A driverless vehicle backs onto its charger, and sprung contacts press on two bars in its rear wall. This part is one such bar.

- Current: 20 A at up to 58 V, for hours.
- It lies in a slot in a plastic block: 5.2 mm high, 125 mm long, its floor 11 mm behind the wall's outer face.
- Its face must stay behind that outer face, so that flat metal against the wall can't touch it.
- The charger's contact is 25 mm wide, and the vehicle may dock 10 mm off to either side.
- Two M3 screws come through the slot's floor, 36 mm apart, and reach 5 mm into the part. One also clamps the cable's terminal.
- Worn by every docking; 300 a year.

Docking error sets the length: 25 mm of contact plus 10 mm each way needs 45 mm, and 60 mm leaves 7.5 mm to spare at each end.

I saw it from 10 x 5 mm copper bar. Its 5 mm height drops into the slot with 0.2 mm of play. Its 10 mm depth puts the face 1 mm behind the wall. Along the bar 20 A meet 50 mm² of copper, 0.4 A/mm², so it stays cool. Nickel plating keeps the face from tarnishing.

The two M3 threads are blind, from the back: 6 mm of thread for the screws' 5 mm. The drill's point ends 1.75 mm short of the face, so no hole breaks into the surface that the charger rubs.

CAD program (build123d, mm):

```python
"""Charge contact. Origin: the middle of its back; it faces -y."""

from build123d import *

CONTACT = (60, 10, 5)
CONTACT_SCREWS = 36
UP = (0, 0, 1)
UNDER = (Align.CENTER, Align.CENTER, Align.MAX)


def at(origin, z=UP, x=None):
    return Location(Plane(origin, x_dir=x, z_dir=z))


def half_section(*points):
    """The section of a turned piece, as (radius, z)."""
    with BuildSketch(Plane.XZ) as section:
        Polygon(*points, align=None)
    return section.sketch


def blind_hole(d, depth):
    """A drilled hole with its 118 degree point, from z = 0 down."""
    with BuildPart() as hole:
        revolve(half_section((0, 0), (d / 2, 0), (d / 2, -depth), (0, -depth - 0.3 * d)), Axis.Z)
    return hole.part


def tapped_hole(size, depth):
    """The thread at its major diameter, and the tap drill three pitches deeper."""
    pitch = {3: 0.5, 4: 0.7, 5: 0.8, 8: 1.25}[size]
    with BuildPart() as hole:
        Cylinder(size / 2, depth, align=UNDER)
        add(blind_hole(round(size - pitch, 1), depth + 3 * pitch))
    return hole.part


with BuildPart() as contact:
    Box(*CONTACT, align=(Align.CENTER, Align.MAX, Align.CENTER))
    thread = tapped_hole(3, 6)
    with Locations(at((0, 0, 0), (0, 1, 0), (1, 0, 0))), GridLocations(CONTACT_SCREWS, 0, 2, 1):
        add(thread, mode=Mode.SUBTRACT)

result = contact.part
```
